When a robot's last motor has been changed, the fitter must find the tool flange's zero again. He turns the flange until a 4 mm pin drops through a fixed mark into a hole in the flange's rim. Please design that mark.

It sits on a flat pad on the wrist, 20 mm wide, with two M4 threads 12 mm apart in line with the flange's axis. From the rear thread, the pin's hole is 41 mm forward. The rim's front edge is at 49 mm and the tool face at 55, which the mark must not pass. The rim turns 10 mm below the pad's plane. The mark should also show zero at a glance. It gets knocked by grippers and hoses, and wet with coolant. One per robot, 400 a year.

A flat strip from the pad out over the rim does both jobs, with dowels to hold it and a line on the rim to point at. I laser-cut it from 4 mm S355, which takes a knock better than thin sheet and guides the 4 mm pin over a length equal to its diameter.

The strip is 57 mm long and 16 mm wide, and ends level with the rim's front edge, 6 mm short of the tool face. Its last 10 mm narrow to a 6 mm tip, which points at a line on the rim for a quick look. The pin's hole in the rim can't serve for that, because it lies under the strip. I have therefore asked the flange's designer for a line 1 mm wide and 0.5 mm deep, cut along the rim from that hole and 5 mm down the front face, where it shows below the tip. White paint in it makes it stand out on the black flange. The pin's hole is 8 mm behind the tip, where there is still about 5 mm of metal on each side.

That hole is reamed after cutting, because a laser-cut edge is too rough and tapered to locate a pin. The two screw holes are plain 4.5 mm clearance. On screws alone, their play of 0.25 mm round each screw lets the strip swing 1.5 mm to either side at the pin's hole, which is 1.4 degrees on the rim's 59 mm radius, and only the screws' grip holds it against a knock. That can give a false zero, so two 3 x 10 mm dowels hold the strip, 9 mm apart across it and midway between the screws. That leaves 2 mm of metal outside each and 2.5 mm to the screws' heads. Their holes aren't laser-cut. Once the painted strip is screwed on, they are drilled and reamed in one go through it and 7 mm into the pad, not through it, with the flange set to its zero and the pin in. The dowels are then tapped in flush. I have asked the wrist's designer to keep the pad solid for 10 mm under them. Tumbling takes off the sharp edges before painting. The pin's hole is plugged while the strip is painted, because a coat on its wall would keep the pin out. Coolant would rust the bare wall, so the hole is then greased and closed with a plastic plug, which the fitter pulls out to use the pin.

CAD program (CadQuery, mm):

```python
"""J6 zero mark. X runs forward from its rear end, 8 mm behind the rear thread; z = 0 lies on the pad."""

import cadquery as cq

CLEARANCE = {3: 3.4, 4: 4.5, 5: 5.5, 6: 6.6, 8: 9, 10: 11, 12: 13.5}

MARK_BOLTS = (8, 20)
MARK_PIN, MARK_TIP = 4, 8  # the wrist axes are mastered with a 4 mm pin, this far behind a mark's tip
J6_MARK_SIZE = (57, 16, 4)
J6_MARK_DOWEL, J6_MARK_DOWELS = 3, ((14, 4.5), (14, -4.5))  # reamed together with the pad, with the flange pinned at zero


def zero_mark(length, width, thick):
    return (
        cq.Workplane("XY")
        .polyline([
            (0, -width / 2),
            (length - 10, -width / 2),
            (length, -3),
            (length, 3),
            (length - 10, width / 2),
            (0, width / 2),
        ])
        .close()
        .extrude(thick)
        .edges("|Z and (not >X)").fillet(2)
        .edges("|Z and >X").fillet(1)
        .faces(">Z").workplane(origin=(0, 0, 0))
        .pushPoints([(x, 0) for x in MARK_BOLTS])
        .hole(CLEARANCE[4])
    )


mark = (
    zero_mark(*J6_MARK_SIZE)
    .faces(">Z").workplane(origin=(0, 0, 0))
    .pushPoints([(J6_MARK_SIZE[0] - MARK_TIP, 0)])
    .hole(MARK_PIN)
    .faces(">Z").workplane(origin=(0, 0, 0))
    .pushPoints(J6_MARK_DOWELS)
    .hole(J6_MARK_DOWEL)
)

result = mark
```
